The front wall of an outdoor robot's tub, 320 mm high, carries the controls and must shelter its switches from knocks; measured from the robot's middle, the floor's top and the floor's front edge, it rests on two stays at ±148 mm, 3 mm behind that edge, with M5 threads 14 and 306 mm up, and against the rear of strips, 6 mm behind the edge, with M5 screws at ±357 mm, 20, 165 and 307 mm up. A touch panel (cut-out 251 x 166 mm, bezel 272 x 180 mm) sits in the middle 200 mm up, with a lamp at 71 mm on two M3 screws 72 mm apart; on the robot's left, 22 mm switches sit at 210 mm out, 121 and 243 mm up, and at 292 mm out, 243 mm up, a lever isolator at 292 and 121 mm, and on the other side a service port (cut-out 42 x 62 mm, M4 screws 88 mm apart) at 272 and 183 mm. Five are needed a year.

Buttons up to 18 mm tall and a 28 mm service port should not be the first thing to touch a wall. One folded sheet solves that: the middle, 344 mm wide, stands forward with the touch panel, and a recess 34 mm deep on each side holds the switches and the port. Only the key and the isolator's lever reach out further.

I use 3 mm 5052, laser cut and folded with eight bends of 4 mm inside radius. The steps also stiffen the sheet over its full height. Its ends step forward again to lie against the strips. Holes close to a bend would distort in folding, so those are drilled afterwards.

The switch holes are 22.3 mm with a notch 3.2 mm wide for the bezel's lug. The isolator's lever puts more torque into the sheet, so its hole has two notches 6.2 mm wide.

CAD program (CadQuery, mm):

```python
"""Front panel."""

import cadquery as cq

CLEAR = {3: 3.4, 4: 4.5, 5: 5.5, 6: 6.6, 8: 9, 10: 11, 12: 13}  # ISO 273 clearance holes
SHEET, SHEET_R = 3, 4  # thin folded pieces: thickness, inside radius
POST_X = 475
POST_CORNER = 40
FLOOR_Z, FLOOR_T = 310, 10
DECK = FLOOR_Z + FLOOR_T
RIM = 640
DEPTH = RIM - DECK
WALL = 6
END_END = 380
WALL_SCREW, WALL_SCREW_Z = 78, (340, 485, 627)
NOSE_X, RECESS_X, RECESS = 172, 338, 34
STAY_X = 148
STAY_Z = (334, 626)
HMI_Z = 520
HMI_CUT = (251, 166)
SWITCH_HOLE = 22.3
SWITCH_NOTCH, ISOLATOR_NOTCH = (3.2, 24.1 - SWITCH_HOLE / 2), (6.2, 16.5)  # width and reach: IEC 60947-5-1's one under each bezel, two under the isolator's nut
BUTTON_X, KEY_X, UPPER_Z, LOWER_Z = 210, 292, 563, 441
SERVICE_X = -272
SERVICE_Z = 503
SERVICE_CUT = (42, 62)
SERVICE_SCREW = 44
LAMP_SCREW = 36
LEAD_HOLE = 6
FRONT_LAMP_Z = 391
SIDES = (1, -1)  # left, right


def on_front(deep=0):
    """On the front panel: x from its middle, y from the ground, which lies DECK under its foot."""
    return cq.Workplane("XZ", origin=(0, deep, -DECK))


half = [(NOSE_X, 0), (NOSE_X, RECESS), (RECESS_X, RECESS), (RECESS_X, WALL), (END_END, WALL)]
back = [
    (NOSE_X - SHEET, SHEET),
    (NOSE_X - SHEET, RECESS + SHEET),
    (RECESS_X + SHEET, RECESS + SHEET),
    (RECESS_X + SHEET, WALL + SHEET),
    (END_END, WALL + SHEET),
]
panel = cq.Workplane("XY").polyline([(0, 0)] + half + back[::-1] + [(0, SHEET)]).close().extrude(DEPTH)

# the bends: outside and inside corner of each
for outer, inner in ((half[0], back[0]), (back[1], half[1]), (back[2], half[2]), (half[3], back[3])):
    for (x, y), radius in ((outer, SHEET_R + SHEET), (inner, SHEET_R)):
        panel = panel.edges(cq.selectors.NearestToPointSelector((x, y, DEPTH / 2))).fillet(radius)
panel = panel.mirror("YZ", union=True)

# windows for the HMI and the service socket
for x, z, deep, size in ((0, HMI_Z, 0, HMI_CUT), (SERVICE_X, SERVICE_Z, RECESS, SERVICE_CUT)):
    panel = panel.cut(on_front(deep).center(x, z).rect(*size).extrude(-SHEET).edges("|Y").fillet(2))

# 22 mm switches, with the notches that keep them from turning
switches = [(BUTTON_X, UPPER_Z), (BUTTON_X, LOWER_Z), (KEY_X, UPPER_Z)]
isolator = (KEY_X, LOWER_Z)
width, reach = SWITCH_NOTCH
panel = (
    panel.cut(on_front(RECESS).pushPoints(switches + [isolator]).circle(SWITCH_HOLE / 2).extrude(-SHEET))
    .cut(on_front(RECESS).pushPoints([(x, z + reach / 2) for x, z in switches]).rect(width, reach).extrude(-SHEET))
    .cut(on_front(RECESS).center(*isolator).rect(ISOLATOR_NOTCH[0], 2 * ISOLATOR_NOTCH[1]).extrude(-SHEET))
)

# screw and lead holes
for d, deep, places in (
    (CLEAR[5], 0, [(s * STAY_X, z) for s in SIDES for z in STAY_Z]),
    (CLEAR[5], WALL, [(s * (POST_X - POST_CORNER - WALL_SCREW), z) for s in SIDES for z in WALL_SCREW_Z]),
    (CLEAR[4], RECESS, [(SERVICE_X, SERVICE_Z + s * SERVICE_SCREW) for s in SIDES]),
    (LEAD_HOLE, 0, [(0, FRONT_LAMP_Z)]),
    (3, 0, [(s * LAMP_SCREW, FRONT_LAMP_Z) for s in SIDES]),
):
    panel = panel.cut(on_front(deep).pushPoints(places).circle(d / 2).extrude(-SHEET))

result = panel
```
